Fitters must get at the screws and cable harness of a robot's column after its sheet cover is on. The cover's back has an opening for this, and this part shuts it.

- The opening is 340 mm wide and 1,120 mm high. Measure from its centre.
- Twelve M5 threads surround it in the cover's sheet, six on each side at x = ±182 mm, spaced evenly from 572 mm below the centre to 572 mm above.
- The cover's back is flat and 440 mm wide. It is a painted weldment, so the threads may be slightly out of place.
- One person removes the part with a hand tool.
- It bears no load but its own weight, indoors.
- 12 a year.

A flat lid is enough, because the cover's own sheet is stiff around the opening and screws hold the lid every 229 mm. It is laser-cut from 1.5 mm DC01 and coated, with no bends.

At 388 × 1,168 mm it laps the opening by 24 mm all round. The screws then sit in the middle of the lap, 12 mm from the lid's edge and 12 mm from the opening. The corners are rounded to 10 mm, since hands hold the lid there.

The holes are 6.6 mm for M5 screws. That play of 1.6 mm lets all twelve screws start although the threads sit in a welded cover. The lid weighs about 0.388 × 1.168 × 11.8 = 5.3 kg, so one person can lift it off.

The model, in CadQuery:

```python
"""Cover hatch."""

import cadquery as cq

CLEAR = {3: 3.4, 4: 4.5, 5: 5.5, 6: 6.6, 8: 9, 10: 11, 12: 13.5, 14: 15.5, 16: 17.5}
SHEET = 1.5
HATCH = (340, 1120)
HATCH_LAP = 24
HATCH_ROWS = 6


result = (
    cq.Workplane("XY")
    .box(HATCH[0] + 2 * HATCH_LAP, HATCH[1] + 2 * HATCH_LAP, SHEET, centered=(True, True, False))
    .edges("|Z")
    .fillet(10)
    .faces(">Z")
    .workplane(origin=(0, 0, SHEET))
    .rarray(HATCH[0] + HATCH_LAP, (HATCH[1] + HATCH_LAP) / (HATCH_ROWS - 1), 2, HATCH_ROWS)
    .hole(CLEAR[6])
)
```
